The floor of an equipment cabinet carries a 15 kg laser unit and an 8.5 kg computer. Measure from the cabinet's midline and the centre of the front bearer. Three bearers, 40 mm wide, lie at y = 0, 510 and 675, with M5 threads at x = ±320 on the first and last and ±250 on the middle one, where a mounting plate's foot is clamped on top. Both units' cases stand from y = 5 to 405. Their M5 screws enter from above at y = 55 and 355: x = −310 and 10 for the laser, 85 and 295 for the computer. There is room 700 mm wide, from y = −20 to 740. The floor slides in from the rear and is used indoors; 200 a year.

A flat sheet is enough because the bearers do most of the work. The front ends of both cases stand over the first bearer, and the rear ends are 105 mm from the middle one. If half the weight, 115 N, acts at the rear edge, a 2 mm sheet on simple supports sags about 1.4 mm there, which does not matter to boxed units.

I use galvanised DX51D, laser cut, so no coating step follows. The sheet is 696 × 756 mm, leaving 2 mm at each side and at both ends for sliding it in.

Six 5.5 mm holes pass the M5 screws into the bearers. Eight 7 mm holes take M5 blind rivet nuts for the units, because 2 mm of sheet holds too little thread and nobody can reach a loose nut underneath.

The part in CadQuery (millimetres):

```python
"""Floor plate. Here y = 0 is the cabinet's front, 160 ahead of the front bearer's centre; z = 0 is the sheet's underside."""

import cadquery as cq

WIDTH = 860
DEPTH = 900
SIDE = WIDTH / 2
LEG_W = 80
BAY = SIDE - LEG_W
SKIN = 2
CROSS_YS = (160, 670, 835)
FLOOR_SCREW_X = 320
BACKPLATE_SCREW_X = 250
RIVET_HOLE = {4: 6, 5: 7, 6: 9, 8: 11}
LASER_X, LASER, PC_X, PC, UNIT_Y, UNIT_EAR = -150, (300, 400, 150), 190, (190, 400, 330), 365, 150
CLEAR = {3: 3.4, 4: 4.5, 5: 5.5, 6: 6.6, 8: 9, 10: 11}
BOTH = (-1, 1)


def grid(a, b, at):
    """The four corners of a hole pattern."""
    return [(at[0] + i * a / 2, at[1] + j * b / 2) for i in BOTH for j in BOTH]


def make_floor_plate():
    front = CROSS_YS[0] - 18
    return (
        cq.Workplane("XY")
        .center(0, (front + DEPTH - 2) / 2)
        .rect(2 * BAY - 4, DEPTH - 2 - front)
        .extrude(SKIN)
        .edges("|Z")
        .fillet(4)
        .faces(">Z")
        .workplane(origin=(0, 0, 0))
        .pushPoints(FLOOR_SCREWS + BACKPLATE_FOOT_SCREWS)
        .hole(CLEAR[5])
        .pushPoints(UNIT_SCREWS)
        .hole(RIVET_HOLE[5])
    )


FLOOR_SCREWS = [(s * FLOOR_SCREW_X, y) for s in BOTH for y in CROSS_YS[::2]]
BACKPLATE_FOOT_SCREWS = [(s * BACKPLATE_SCREW_X, CROSS_YS[1]) for s in BOTH]
UNIT_SCREWS = [p for x, size in ((LASER_X, LASER), (PC_X, PC)) for p in grid(size[0] + 20, 2 * UNIT_EAR, (x, UNIT_Y))]

result = make_floor_plate()
```
